The painter limits the paint by turning a knob at the rear of the gun. This piece carries the knob and stops the needle. Datum: the front face of a fixed bush, positive to the rear.

1. The bush is threaded M8 x 1 from 0 to 6 and smooth, 8.5 mm, from 6 to 17.
2. The needle's tail, 4 mm across, ends at 29 at rest. With the knob at full paint it must be stopped after 3.2 mm.
3. Screwed 3.2 mm further in, the same stop must hold the needle shut.
4. A spring, 4.9 mm inside and 6.5 mm outside, pushes rearward from the datum plane.
5. A hard squeeze of the trigger drives the tail back with up to 360 N.
6. A stocked 6 x 1.5 mm O-ring in the smooth bore must keep the setting.
7. The plastic knob, 14 mm across at its ends, starts at 21.5 and has 16 mm of depth for this piece.
8. 20,000 a year.

One turned brass piece does it all: thread, stop and shank. A 4.2 mm hole from the front takes the tail, and its flat floor at 32.2 mm stops it after 3.2 mm. With a 1 mm pitch, 3.2 turns go from full paint to shut. The front face round the hole carries the spring.

The M8 x 1 thread is followed by an 8.4 mm shank that runs in the bush's smooth bore. It begins at 9.5 mm, so at shut it is still 0.3 mm short of the bush's thread.

The O-ring's groove is 6 mm at its root, which squeezes the 1.5 mm cord to 1.25 mm, or 17%, for friction. This is the weakest section: 14.4 mm² round the hole. The squeeze pulls it with 360/14.4 = 25 MPa, low for brass.

The rear end is 9 mm across and 16 mm long, knurled so that the knob can be moulded on it.

The model, in FreeCAD:

```python
"""Fluid screw, at full paint: Z runs back from the datum. The _Y stations run back from the nozzle's tip, 99 mm ahead of the datum."""

import FreeCAD as App
import Part
from FreeCAD import Vector

PLAY = 0.1
NEEDLE_LIFT = 3.2
TAIL_D = 4
TAIL_Y = 128
FLUID_SCREW_Y, FLUID_KNOB_Y = 99, 120.5
SEAL, SEAL_GROOVE = (6, 1.5), 2  # the O-ring's inside diameter and cord, the width of its groove
BUSH_BORE_D = 8.5
FLUID_STUD = (8, 1, 0, 9.5)  # a male thread along Z: d, pitch, tip, shoulder
FLUID_KNURL_D, FLUID_KNURL_L, FLUID_SEAL_Z = 9, 16, 11.5


def stud(thread):
    """The corners of a male thread, from its chamfered tip to the relief at its shoulder."""
    d, pitch, tip, shoulder = thread
    root, end = d / 2 - 0.75 * pitch, shoulder - 1.5 * pitch
    return [(root, tip), (d / 2, tip + 0.75 * pitch), (d / 2, end), (root, end), (root, shoulder)]


def groove(r, root, z, width=SEAL_GROOVE):
    return [(r, z - width / 2), (root, z - width / 2), (root, z + width / 2), (r, z + width / 2)]


r, knurl, start = (BUSH_BORE_D - PLAY) / 2, FLUID_KNURL_D / 2, FLUID_KNOB_Y - FLUID_SCREW_Y
corners = [(0, 0), *stud(FLUID_STUD), (r, FLUID_STUD[3]), *groove(r, SEAL[0] / 2, FLUID_SEAL_Z), (r, start), (knurl, start),
           (knurl, start + FLUID_KNURL_L), (0, start + FLUID_KNURL_L), (0, 0)]
profile = Part.Face(Part.makePolygon([Vector(x, 0, z) for x, z in corners]))
screw = profile.revolve(Vector(0, 0, 0), Vector(0, 0, 1), 360)
bore = Part.makeCylinder((TAIL_D + 0.2) / 2, TAIL_Y + NEEDLE_LIFT - FLUID_SCREW_Y)

result = screw.cut(bore)
Part.show(result)
```
